This plate hangs a steered drive wheel under a vehicle and holds both its motors; 600 a year. Datum: steering axis and top face, angles from +x.

- Chassis: bears on the top in a 230 mm square bay; M8 at (±90, -90), (±97, 0), (0, -97).
- On the axis: Ø70 pilot for the traction motor above and the Ø114 bearing ring below. Four M6 pass on Ø90 from 45°, four M5 on Ø96 from 0°, M5 heads below the top.
- Steering reducer: 102 mm out at 45°, Ø50 pilot, four M4 on Ø70 from 45°. Its pinion meshes with a ring on the axis.
- Optional sensor: 102 mm out at 135°, Ø26, three M4 on Ø50 from 15°.
- Access from above: M5 head at radius 70, 202.5°; 8 mm nut at 48, 164°; grease nipple at 48, 200°.

A turning ring passes 11 mm below the top. Load: 4.9 kN with 424 N m of tilt.

The plate bends between the bearing ring's edge, at radius 57, and the screws at 97. Weight puts 4,905 / (2π x 57) = 14 N on each millimetre of that edge, and the tilt adds 424,000 / (π x 57²) = 42 N. Over 40 mm, an 8 mm plate sees 56 x 40 x 6 / 8² = 210 MPa. S355 carries that, and 3 mm stay free above the turning ring. The +y edge has no screws; its lift is to be tested.

The outline is 210 mm square, which leaves 3.5 mm of steel outside the mid-edge holes. It is laser cut and drilled in a jig.

The two pilots set the gear mesh, so they are bored afterwards in one set-up. The Ø70 bore runs right through and centres motor and ring on the same surface.

The M5 heads sink 5.5 mm. The reducer's and sensor's M4 threads are cut in the plate. Access holes are Ø12 for the screw, Ø14 for a box spanner and Ø10 for the nipple.

The part in build123d (millimetres):

```python
"""Mounting plate."""

import math
from build123d import *

def polar(radius, angle, centre=(0, 0)):
    return centre[0] + radius * math.cos(math.radians(angle)), centre[1] + radius * math.sin(math.radians(angle))


def circle_of(radius, count, first=0):
    return [polar(radius, first + 360 * k / count) for k in range(count)]


CLEAR = {2: 2.4, 3: 3.4, 4: 4.5, 5: 5.5, 6: 6.6}
PLATE = 210
PLATE_T = 8
PLATE_R = 10
RING_GEAR = (1.5, 110, 0, 20, 0.08)
STEERING_PINION = (1.5, 26, 0, 20, 0.08)


def centres(a, b, sign=1):
    return a[0] * (a[1] + sign * b[1]) / 2


STEER_AT = polar(centres(RING_GEAR, STEERING_PINION), 45)
CORNER_PITCH, EDGE_PITCH, CHASSIS_D = 180, 194, 9  # for M8
CHASSIS_HOLES = [(-CORNER_PITCH / 2, -CORNER_PITCH / 2), (CORNER_PITCH / 2, -CORNER_PITCH / 2), (EDGE_PITCH / 2, 0), (-EDGE_PITCH / 2, 0), (0, -EDGE_PITCH / 2)]
SENSOR_AT, SENSOR_D = (-STEER_AT[0], STEER_AT[1]), 26  # seat of the optional angle sensor
SENSOR_SCREWS = [polar(25, 15 + 120 * k, SENSOR_AT) for k in range(3)]
RING_SCREWS = circle_of(70, 8, 22.5)
ACCESS_AT, ACCESS_D = RING_SCREWS[4], 12
PLATE_SCREWS, PLATE_SINK_D, PLATE_SINK = circle_of(48, 4), 9, 5.5
HOME_R, HOME_ANGLE, HOME_HOLE_D = 48, 164, 14  # the hole takes a box spanner
HOME_AT = polar(HOME_R, HOME_ANGLE)
MOTOR_PILOT, MOTOR_SCREWS = 70, circle_of(45, 4, 45)  # 80 frame servo flange
REDUCER_PILOT, REDUCER_SCREWS = 50, circle_of(35, 4, 45)  # 60 frame reducer flange
GREASE_R = 48
GREASE_ANGLE = 200
GREASE_HOLE_D = 10
GREASE_AT = polar(GREASE_R, GREASE_ANGLE)


def holes(plane, points, d, depth):
    """Round holes from a plane, against its normal."""
    with Locations(*(plane.location * Pos(*p) for p in points)):
        Cylinder(d / 2, depth, align=(Align.CENTER, Align.CENTER, Align.MAX), mode=Mode.SUBTRACT)


def top(z):
    return Plane.XY.offset(z)


with BuildPart() as piece:
    with BuildSketch():
        RectangleRounded(PLATE, PLATE, PLATE_R)
    extrude(amount=-PLATE_T)
    at_reducer = [(STEER_AT[0] + x, STEER_AT[1] + y) for x, y in REDUCER_SCREWS]
    for points, d in (([(0, 0)], MOTOR_PILOT), ([STEER_AT], REDUCER_PILOT), ([SENSOR_AT], SENSOR_D), ([ACCESS_AT], ACCESS_D), (CHASSIS_HOLES, CHASSIS_D),
                      (MOTOR_SCREWS, CLEAR[6]), (PLATE_SCREWS, CLEAR[5]), (SENSOR_SCREWS + at_reducer, 4), ([HOME_AT], HOME_HOLE_D), ([GREASE_AT], GREASE_HOLE_D)):
        holes(top(0), points, d, PLATE_T)
    holes(top(0), PLATE_SCREWS, PLATE_SINK_D, PLATE_SINK)
    chamfer([e for e in piece.edges().filter_by(GeomType.CIRCLE) if e.radius > REDUCER_PILOT / 2 - 1 and e.center().Z > -1], 0.3)

result = piece.part
```
